We need the near half of a toy car's gearbox; the far half mirrors its outline and meets it at the middle plane. Positions are (x from mid wheelbase, height from floor).

- Through shafts: 3 mm axle (-43.5, 31); 2.5 mm shafts (-47.01, 75.59), (-20.5, 85.5), (9.34, 80.24). Hubs on the 2.5 mm shafts start 15.5 out.
- Shaft ends: 2 mm pins, 13 out, at (-32.78, 39.68) and (-15.98, 39.12); 3.5 mm cam shaft, 15 out, at (2.82, 55.90). Gears reach 10.8 out.
- Motor: 20 wide, 15 high, 25 long, front face x = -41.4, axis height 51, bosses 6 and 10 mm. It pushes along its axis.
- Push rod: crossbar 36 × 2.2, x = -33 to 3, height 81.5, reaching 11.2 out, sliding 17.5 back. Its 7 mm spring lies at height 68. Its 3 mm web lies on the middle plane and leaves the case at the top and rear, above height 78.
- Rack: its 5 mm peg, height 50.9, reaches 1.7 out and slides from x = 10.1 to 26.2, through the front wall.
- Projector LED: 5 mm, on the middle plane at x = -3, pointing down out of the case, its flange 24.6 to 25.6 high. Its leads leave at (8.2, 29.3).
- Three 2.6 × 8 tapping screws come through the far half's 1.6 mm wall at (-61.2, 29.6), (-24, 57), (18.5, 77.5).
- Chassis screws: upright, 18.5 out, at (-50.5, 25) and (18, 41).
- One upright 5 mm cabin LED at (-9, 65), 18.7 out, and loose leads outside, 0.9 mm thick and in pairs.

Greased, indoors, 200,000 a year.

One moulding has to hold every shaft in line, so bearings, motor cradle and rod groove all belong to it. I choose ABS, injection moulded with 1.6 mm walls and pulled sideways, along the shafts.

The inside is 11.5 mm deep, which clears the gears. The through shafts run in bores 0.2 mm over size, in bosses that stop at 15.2 mm, just short of the hubs. Pins and cam shaft end in blind holes, which also keep them from wandering out.

Ribs stand in front of the motor and over it, and half-round openings take its two bosses, so the case carries the worm's thrust. Two ribs make a groove 2.6 mm high for the rod's crossbar, and its closed rear end stops the rod after 17.5 mm.

The three screw bosses are 5.6 mm across and reach 23 mm to the far wall. I core them from both ends to avoid thick plastic. The feet have open slots, so the upright screws need no side cores. Small jaws outside grip the leads. In a gap of 1.9 mm a pair side by side, 1.8 mm, would lie loose and could shake out toward the gears and the axle; in a slightly narrower one the round leads would just slip past each other. So the gap is narrower than one lead: 0.7 mm at the root and 0.8 mm at the mouth. The two 0.9 mm leads are pushed in one behind the other, each pinched by 0.1 to 0.2 mm, and need no glue.

The part in FreeCAD (millimetres):

```python
"""Gearbox near. It lies on its side: x is as in the brief, y is the height and z runs out from the middle plane."""

from math import acos, atan2, cos, degrees, dist, radians, sin, tan
import FreeCAD as App
import Part
from FreeCAD import Vector


def polar(origin, radius, angle):
    return origin[0] + radius * cos(radians(angle)), origin[1] + radius * sin(radians(angle))


def bearing(a, b):
    return degrees(atan2(b[1] - a[1], b[0] - a[0]))


def meet(a, ra, b, rb):
    """The point ra from a and rb from b, to the left of the line from a to b."""
    d = dist(a, b)
    return polar(a, ra, bearing(a, b) + degrees(acos((ra**2 + d**2 - rb**2) / (2 * ra * d))))


WALL = 1.6
DRAFT = 0.6
PLAY = 0.3
SCREW_L = 8
PILOT = 2.05
CLEAR = 2.9
BOSS = 5.6
AXLE_D = 3
PIN_D = 2
PIN_L = 26
SHAFT_D = 2.5
CAM_SHAFT_D = 3.5
CAM_SHAFT_L = 30
RUN = 0.2
WHEEL_R, WHEELBASE = 31, 87
REAR = (-WHEELBASE / 2, WHEEL_R)
SHOW_M, BIG_Z, PINK_Z = 1, 30, 26
HUB_BACK = 15.5
TEAL = (-20.5, 85.5)
PURPLE = polar(TEAL, SHOW_M * BIG_Z + PLAY, -10)
PINK = polar(TEAL, SHOW_M * (BIG_Z + PINK_Z) / 2 + PLAY, 200.5)
MODULE = 0.6
WORM_PLAY = 0.1
WORM_D = 5.6
WORM_WHEEL_Z = 28
FIRST_Z = 10
AXLE_Z = 36
REDUCER_Z = 46
PINION_Z = 10
CAM_Z = 74
CASE_IN, GEAR_END = 11.5, 10.8
CASE_OUT = CASE_IN + WALL


def centres(z1, z2):
    """Without allowance: the play of the bearings opens each mesh."""
    return MODULE * (z1 + z2) / 2


CAM = polar(PURPLE, centres(CAM_Z, PINION_Z), 255)
WORM_WHEEL = polar(REAR, centres(FIRST_Z, AXLE_Z), 39)
REDUCER = meet(CAM, centres(CAM_Z, PINION_Z), WORM_WHEEL, centres(FIRST_Z, REDUCER_Z))
MOTOR = (WORM_WHEEL[0] - 8.6, WORM_WHEEL[1] + (MODULE * WORM_WHEEL_Z + WORM_D) / 2 + WORM_PLAY)  # its front face
CASE_BOTTOM, CASE_FLOOR, CASE_TOP, CASE_BACK, CASE_TAIL = 17, 23, 84.6, -57.7, MOTOR[0] - 26.8
CASE_SCREWS = [(-61.2, 29.6), (-24, 57), (18.5, 77.5)]
FEET, FOOT_OUT = [(-50.5, 25), (18, 41)], 18.5
CABIN_LED = (-9, 65)
LED_WAY, CLIPS = (8.2, 29.3), [(8, 46), (-20, 46), (-12, 52), (-40, 52)]  # for the leads
CAM_BASE = 6
RETURN_L = 32
FOLLOWER_D = 5
PEG = polar(CAM, CAM_BASE + PLAY + FOLLOWER_D / 2, -34.6)
ROD_T = 3
RAIL, ROD_STOP, ROD_SPRING = (-33, 80.4, 3, 82.6), 17.5, (CASE_BACK + WALL, 68)
BULGE = (-3, 0)


def outline(corners, z, inset=0):
    """The edges of a convex outline through corners (x, y, radius), counterclockwise from a sharp one, moved in by the inset."""
    turns = []
    for i, (x, y, radius) in enumerate(corners):
        a = bearing(corners[i - 1], (x, y))
        half = (bearing((x, y), corners[(i + 1) % len(corners)]) - a) % 360 / 2
        if radius:
            centre = polar((x, y), radius / cos(radians(half)), a + 90 + half)
            turns.append([Vector(*polar(centre, radius - inset, a - 90 + turn), z) for turn in (0, half, 2 * half)])
        else:
            turns.append([Vector(*polar((x, y), inset / cos(radians(half)), a + 90 + half), z)])
    edges = []
    for i, turn in enumerate(turns):
        edges.append(Part.makeLine(turns[i - 1][-1], turn[0]))
        if len(turn) == 3:
            edges.append(Part.Arc(*turn).toShape())
    return edges


def rect(x0, y0, x1, y1):
    return [(x0, y0, 0), (x1, y0, 0), (x1, y1, 0), (x0, y1, 0)]


def around(at, length, width):
    return rect(at[0] - length / 2, at[1] - width / 2, at[0] + length / 2, at[1] + width / 2)


def pad(corners, z0, z1, inset=0):
    """A solid on an outline from z0 to z1, narrowing by the draft."""
    root = outline(corners, z0, inset)
    tip = outline(corners, z1, inset + abs(z1 - z0) * tan(radians(DRAFT)))
    faces = [Part.Face(Part.Wire(root)), Part.Face(Part.Wire(tip))]
    for low_edge, high_edge in zip(root, tip):
        a, b = (low_edge.valueAt(p) for p in (low_edge.FirstParameter, low_edge.LastParameter))
        d, c = (high_edge.valueAt(p) for p in (high_edge.FirstParameter, high_edge.LastParameter))
        if isinstance(low_edge.Curve, Part.Circle):
            angle = degrees(low_edge.LastParameter - low_edge.FirstParameter)
            faces.append(Part.makeLine(a, d).revolve(low_edge.Curve.Center, Vector(0, 0, 1), angle))
        else:
            faces.append(Part.Face(Part.makePolygon([a, b, c, d, a])))
    return Part.makeSolid(Part.makeShell(faces))


def cone(at, d, z0, z1):
    """A round pad, d across at z0."""
    length = abs(z1 - z0)
    way = 1 if z1 > z0 else -1
    return Part.makeCone(d / 2, d / 2 - length * tan(radians(DRAFT)), length, Vector(*at, z0), Vector(0, 0, way))


def post(at, d, root, tip):
    """A drafted boss, d across at its tip."""
    return cone(at, d + 2 * abs(tip - root) * tan(radians(DRAFT)), root, tip)


def bore(at, d, z0, z1):
    return Part.makeCylinder(d / 2, z1 - z0, Vector(*at, z0))


def case_body(height, inset=0):
    """The outline of the case as overlapping convex blocks, which keeps its inner corners sharp."""
    motor_high = MOTOR[1] + 7.7 + WALL
    slope = (36.6 - 31.6) / (27.8 - 9)
    motor_block = rect(CASE_TAIL, CASE_BOTTOM, -10, motor_high)
    floor_block = [(-40, CASE_FLOOR, 0), (9, CASE_FLOOR, 2.5), (9, 50, 0), (-40, 50, 0)]
    back_block = [(CASE_BACK, 40, 0), (0, 40, 0), (0, CASE_TOP, 0), (CASE_BACK + 5, CASE_TOP, 0), (CASE_BACK, 74, 0)]
    front_block = [(-26, 31.6 - (9 + 26) * slope, 0), (27.8, 36.6, 24), (27.8, 60, 20), (24, 82, 5), (14, 90.5, 6), (-26, 90.5, 3)]
    body = pad(front_block, 0, height, inset)
    for block in (motor_block, floor_block, back_block):
        body = body.fuse(pad(block, 0, height, inset))
    return body.removeSplitter()


(x0, z0, x1, z1), (mx, mz) = RAIL, MOTOR
back, front, low, high, rib = x0 - ROD_STOP, x1 + 0.4, z0 - RUN, z1 + RUN, 1.2

case = case_body(CASE_OUT).cut(case_body(CASE_IN, WALL))

# the rail and the stop of the rod
for corners in (
    [(back - 4, low - rib, 0), (back, low - rib, 0), (back, high + rib, 0), (back - WALL, high + rib, 0)],
    rect(back - 1, low - rib, front + rib, low),
    rect(front, low - rib, front + rib, high + rib),
    rect(-27, high, front + rib, high + rib),
):
    case = case.fuse(pad(corners, CASE_IN, 3.5))

for way in (1, -1):  # guides for the rod's spring
    case = case.fuse(pad(around((ROD_SPRING[0] + RETURN_L / 2 - 1.5, ROD_SPRING[1] + way * 3.1), RETURN_L - 2, 1.4), CASE_IN, 2.9))

# the motor's bracket
case = case.fuse(pad(rect(mx + 0.1, mz - 4.8, mx + 1.6, mz + 9.2), CASE_IN, 0))
case = case.fuse(pad(rect(-57, mz + 7.6, mx + 1.6, mz + 9.2), CASE_IN, 0))

case = case.fuse(pad(around((BULGE[0], CASE_FLOOR + WALL + 1.8), 8, 1.4), CASE_IN, 1.5))
case = case.removeSplitter()

for at, d in ((REAR, AXLE_D), (PINK, SHAFT_D), (TEAL, SHAFT_D), (PURPLE, SHAFT_D)):
    case = case.fuse(post(at, d + 3.4, CASE_OUT, HUB_BACK - PLAY))
    case = case.cut(bore(at, d + RUN, CASE_IN - 1, HUB_BACK))

for at, d, length, play in ((WORM_WHEEL, PIN_D, PIN_L, 0.05), (REDUCER, PIN_D, PIN_L, 0.05), (CAM, CAM_SHAFT_D, CAM_SHAFT_L, RUN)):
    tip = GEAR_END + PLAY
    case = case.fuse(post(at, d + 1.4, CASE_IN, tip))
    case = case.fuse(post(at, d + 3, CASE_OUT, length / 2 + 1.5))
    case = case.cut(post(at, d + play, tip, length / 2 + PLAY))

for at in CASE_SCREWS:
    case = case.fuse(post(at, BOSS, CASE_IN, -CASE_IN))
    case = case.cut(cone(at, PILOT, -CASE_IN, -CASE_IN + SCREW_L))
    case = case.cut(cone(at, 3.2, CASE_OUT, -CASE_IN + SCREW_L + 1.2))

for x, z in (*FEET, CABIN_LED):  # channels with a slot for a screw or the LED's legs
    for corners in (
        rect(x - 4.6, z - WALL, x + 4.6, z),
        rect(x - 4.6, z - WALL, x - 3.2, z + 3),
        rect(x + 3.2, z - WALL, x + 4.6, z + 3),
    ):
        case = case.fuse(pad(corners, CASE_OUT, FOOT_OUT + 3.5))
    case = case.cut(pad(around((x, z), CLEAR, 4), FOOT_OUT + 3.5, FOOT_OUT - 1.6))

for x, z in CLIPS:  # jaws that grip a pair of leads, one behind the other, clear of the gears and the axle
    for way in (1, -1):
        case = case.fuse(pad(around((x, z + way * 1.0), 3, 1.3), CASE_OUT, CASE_OUT + 4.5))

# Openings along the joint for the rod, the rack's peg, the motor, and the projector's LED and its leads.
case = case.cut(pad(rect(CASE_BACK - 1, 78, -22.5, 88.8), 0, ROD_T / 2 + PLAY))
case = case.cut(pad(around((27, PEG[1]), 5, FOLLOWER_D + 0.9), 0, 2.2))
for d, start, end in ((6.2, 0, 3), (10.2, -28, -24)):  # the bosses of a 130 motor
    case = case.cut(Part.makeCylinder(d / 2, end - start, Vector(mx + start, mz, 0), Vector(1, 0, 0)))
case = case.cut(Part.makeCylinder(5.1 / 2, WALL + 1.5, Vector(BULGE[0], CASE_FLOOR - 1, 0), Vector(0, 1, 0)))
case = case.cut(pad(around(LED_WAY, 4, 2.6), 0, 1))

result = case.removeSplitter()
Part.show(result)
```
